Two air muscles on a powered leg brace bend round a cross bar in front of the knee, and creep along it as they shorten. This part must turn with them so that they don't chafe. It runs on a fixed 8 mm rod between two arms whose faces are 129 mm apart. A bronze bush goes into each end, 10 mm across and 8 mm long, with a flange 12 mm across and 1 mm thick. The muscles cross 17 mm to one side of the middle and 31 mm to the other, and each presses with up to 1.15 kN. Forty a year are wanted, for indoor use.

The part is a beam as much as a roller. With 1.15 kN from each muscle and supports about 118 mm apart, the bending moment reaches 43 N·m. A 12 × 9 mm tube has a section modulus of 116 mm³, so it sees about 370 MPa. That is beyond 6061 aluminium and comfortable for quenched and tempered 42CrMo4.

Drawn tube needs little work: I face it to length and bore both ends. The bores are 10 mm, a press fit for the bushes, and 9 mm deep, so that the 8 mm bush seats on its flange and never on the bottom. A short cone leads back to the 9 mm bore.

The length is 126.7 mm. With two 1 mm flanges that leaves 0.3 mm of end play between the arms. The outside stays plain and smooth against the cloth over the muscles, and is blackened.

CAD program (build123d, mm):

```python
"""Hoop roller."""

from build123d import *

BAR_T = 5
BUSH_D = 10
ROLLER_D = 12
ROLLER_BORE = 9
ROLLER_SEAT = 9
ROLLER_PLAY = 0.3
FLANGE_T = 1
HOOP_X = {"inner": 28, "outer": 162}
EDGE = 0.3


def turned(profile):
    """A piece revolved about z from its half section (r, z)."""
    with BuildPart() as piece:
        with BuildSketch(Plane.XZ):
            Polygon(*profile, align=None)
        revolve(axis=Axis.Z)
    return piece.part


HOOP_ROD_HALF = (HOOP_X["outer"] - HOOP_X["inner"] - BAR_T) / 2
ROLLER_HALF = HOOP_ROD_HALF - FLANGE_T - ROLLER_PLAY / 2
ROLLER_END = [(BUSH_D / 2 + EDGE, ROLLER_HALF), (BUSH_D / 2, ROLLER_HALF - EDGE), (BUSH_D / 2, ROLLER_HALF - ROLLER_SEAT), (ROLLER_BORE / 2, ROLLER_HALF - ROLLER_SEAT - 1)]

end = [(ROLLER_D / 2, ROLLER_HALF), *ROLLER_END]

result = turned(end + [(r, -z) for r, z in end[::-1]])
```
